Behind a slot in each side of a warehouse vehicle sits a hand switch that needs a firm mount; one is a 22 mm rotary switch with a 3 mm lug reaching 13 mm from its axis, the other an isolator with a 22 mm neck, a body 44 mm square and two M4 threads on a 44 mm circle. From the vehicle's middle and the floor, the switch's axis is at z 126 mm and its seat at x 268, a guard's back lies at x 271, and the side wall's inner face at x 294 is open up to z 190, from z 72 at the isolator and from z 47 at the rotary switch, where a pivot pin goes in. A panel lies flat against the wall's outside up to z 204, a deck's skirt hangs 1 mm off it from z 205 up, and a cable tray starts 36 mm beside the axis. A hand may push the knob with 100 N, and 600 mounts are needed a year.

The switch sits in front of an opening. Below it the pivot pin's way must stay free, so the mount hangs from the wall above, which starts 64 mm over the axis and lies 26 mm further out. A Z-shaped hanger bridges both distances: 3 mm S235 steel, cut by laser, folded twice and zinc plated.

One hole pattern serves both switches, so there is one piece instead of two. The 22.3 mm hole has a notch for the rotary switch's lug, and two 4.5 mm holes take the isolator's screws. Lug and screws resist the switching torque.

The upper flange holds two pressed-in M4 nuts at z 212. Countersunk screws reach them from outside and end flush with the wall, since the deck's skirt leaves only 1 mm there. A 100 N push bends the flange there with 100 N × 86 mm = 8.6 Nm. Beside the nut holes 41 mm of width remain, which gives 139 MPa, below the 235 MPa yield. The width of 52 mm leaves 10 mm to the cable tray.

The part in CadQuery (millimetres):

```python
"""Switch bracket. It hangs on the side wall behind the guard, and serves both switches: the rotary switch's lug lies in its notch, and the isolator is screwed to it.
It is drawn in place on the right: x runs from the vehicle's middle, z up from the floor, and the front faces -y."""

import cadquery as cq

SIDES = (-1, 1)
CLEAR = {3: 3.4, 4: 4.5, 5: 5.5, 6: 6.6, 8: 9}
CLINCH = {4: (5.4, 7.9, 2), 5: (6.4, 8.7, 2), 6: (8.7, 11, 4)}  # hole, body and height of self-clinching nuts
HALF_W = 300
SKIN = 3
GUARD_Z = (100, 152)
SWITCH_X, SWITCH_Y, SWITCH_BRACKET_W, SWITCH_BRACKET_Z = 268, 216, 52, (180, 224)
BUTTON_HOLE, KEY_NOTCH_W, KEY_NOTCH_R = 22.3, 3.2, 13  # IEC 60947-5-1, with the notch for a rotary switch's lug
TUB_T = 3
WALL_X = HALF_W - SKIN  # outer face
BRACKET_T = 3

wall, (step, top) = WALL_X - TUB_T, SWITCH_BRACKET_Z

bracket = (
    cq.Workplane("XZ", origin=(0, -SWITCH_Y, 0))
    .polyline([
        (SWITCH_X, GUARD_Z[0]),
        (SWITCH_X, step),
        (wall, step),
        (wall, top),
        (wall - BRACKET_T, top),
        (wall - BRACKET_T, step + BRACKET_T),
        (SWITCH_X - BRACKET_T, step + BRACKET_T),
        (SWITCH_X - BRACKET_T, GUARD_Z[0]),
    ])
    .close()
    .extrude(SWITCH_BRACKET_W / 2, both=True)
)

# bends: inside radius, then outside radius
for x, z, r in [
    (SWITCH_X, step, BRACKET_T),
    (wall - BRACKET_T, step + BRACKET_T, BRACKET_T),
    (SWITCH_X - BRACKET_T, step + BRACKET_T, 2 * BRACKET_T),
    (wall, step, 2 * BRACKET_T),
]:
    bracket = bracket.edges(cq.selectors.NearestToPointSelector((x, -SWITCH_Y, z))).fillet(r)

# isolator: button hole, key notch and screws
isolator = cq.Workplane("YZ", origin=(SWITCH_X, -SWITCH_Y, sum(GUARD_Z) / 2))
button_hole = isolator.circle(BUTTON_HOLE / 2).extrude(-BRACKET_T)
key_notch = isolator.center(0, KEY_NOTCH_R / 2).rect(KEY_NOTCH_W, KEY_NOTCH_R).extrude(-BRACKET_T)
isolator_screws = isolator.polarArray(44 / 2, 45, 360, 2).circle(CLEAR[4] / 2).extrude(-BRACKET_T)

# self-clinching nuts for the screws through the side wall
nuts = (
    cq.Workplane("YZ", origin=(wall, -SWITCH_Y, top - 12))
    .pushPoints([(s * 15, 0) for s in SIDES])
    .circle(CLINCH[4][0] / 2)
    .extrude(-BRACKET_T)
)

result = bracket.cut(button_hole.union(key_notch)).cut(isolator_screws).cut(nuts)
```
